Four of these bolt a wafer pod's door into its frame and draw it tight; y runs from the driving cam's axis along the arm, z outward from the housing's floor. The cam's disc, z 8.8 to 11.8, has a 5.4 slot that moves the arm 9 mm, to y 28 when latched, against 40 N; guides 16.5 wide stand at y 45 and 128, tongues at z 8.8 cover them, and the arm leaves the door's edge at y 153.5 and bears outward on a frame wall at z 8.9, from y 154.5 to 158.1. Housing tracks 10 to either side take a 3 mm round follower, ending at y 148.8, z 7.0, which on the way out runs level for 4, rises 2.4 over the next 4 and stays level for 1; it must catch a door 4 mm proud and run dry, and 80,000 are needed a year.

The arm must slide, rock and pull, all without grease, so I mould it in acetal as a plain strip, 16 wide, 3.2 thick and 138.5 long.

- A 5 mm pin enters the cam's slot. The 40 N acts 1.7 above the strip: 40 × 1.7 / 12 mm³ = 6 MPa. A 2 mm hole cores it against sinking.
- Two studs, 3 across and 4 long, ride on the tracks. Their rise of 2.4 becomes 2.4 × 133.5 / 120.8 = 2.65 at the tip, as the arm rocks about its pin.
- The tip reaches y 161.5, past the frame wall, and retracts to 152.5, inside the door's edge.
- A chamfer, 3 long and 1.8 high, on its outward side adds lead-in. With the rise and the play it catches a door 4.7 proud.

The tool parts at the arm's underside and round the middle of the studs, so it needs no slides.

CAD program (build123d, mm):

```python
"""Latch arm. Drawn latched, from the cam's axis; z = 0 lies 4.2 below the housing's floor. Its tip runs freely into the frame; then its studs climb their track, and the tip draws the door onto the gasket."""

from build123d import *

DRAFT = 1
CUT = Mode.SUBTRACT
DOOR_H = 307
DOOR_T = 20
COVER_T = 2.5
COVER_Z = DOOR_T - COVER_T
PIN_R = 28
PIN_D = 5
TIP_OUT = 8
TIP_RAMP = (3, 1.8)
ARM_W = 16
ARM_T = 3.2
ARM_Z = 9.6
RIDER_D, RIDER_L, RIDER_Y, RIDER_Z = 3, 4, 148.8, ARM_Z + ARM_T / 2  # two studs behind each tip ride in a track between housing and cover


def drafted(profile, z0, z1, mode=Mode.ADD, draft=DRAFT):
    """Extrudes a sketch from height z0 to z1, narrowing by the draft."""
    with BuildPart(mode=Mode.PRIVATE) as feature:
        extrude(profile.sketch, abs(z1 - z0), dir=(0, 0, 1), taper=draft)
    add(Pos(0, 0, z0) * (feature.part if z1 > z0 else feature.part.mirror(Plane.XY)), mode=mode)


def post(d, z0, z1, mode=Mode.ADD, draft=DRAFT):
    """A round boss or cored hole, d across at z0."""
    with BuildSketch() as profile:
        Circle(d / 2)
    drafted(profile, z0, z1, mode, draft)


def pad(length, width, z0, z1, mode=Mode.ADD, draft=DRAFT, r=0):
    """A rib, pad or pocket, length by width at z0."""
    with BuildSketch() as profile:
        RectangleRounded(length, width, r) if r else Rectangle(length, width)
    drafted(profile, z0, z1, mode, draft)


def prism(plane, corners, width, mode=Mode.ADD):
    """A polygon on a plane, extruded evenly to both sides."""
    with BuildPart(mode=Mode.PRIVATE) as feature:
        with BuildSketch(plane):
            Polygon(*corners, align=None)
        extrude(amount=width / 2, both=True)
    add(feature.part, mode=mode)


tip, heel, top = DOOR_H / 2 + TIP_OUT, PIN_R - 5, ARM_Z + ARM_T
with BuildPart() as arm:
    with Locations((0, (tip + heel) / 2)):
        pad(ARM_W, tip - heel, ARM_Z, top, r=3)
    prism(Plane.YZ, [(tip - TIP_RAMP[0], top), (tip, top - TIP_RAMP[1]), (tip, top)], ARM_W, CUT)
    with Locations((0, RIDER_Y, RIDER_Z)):
        Cylinder(RIDER_D / 2, ARM_W + 2 * RIDER_L, rotation=(0, 90, 0))
    with Locations((0, PIN_R)):
        post(PIN_D, top, COVER_Z - 0.5, draft=0)
        post(2, ARM_Z, top + 1, CUT)

result = arm.part
```
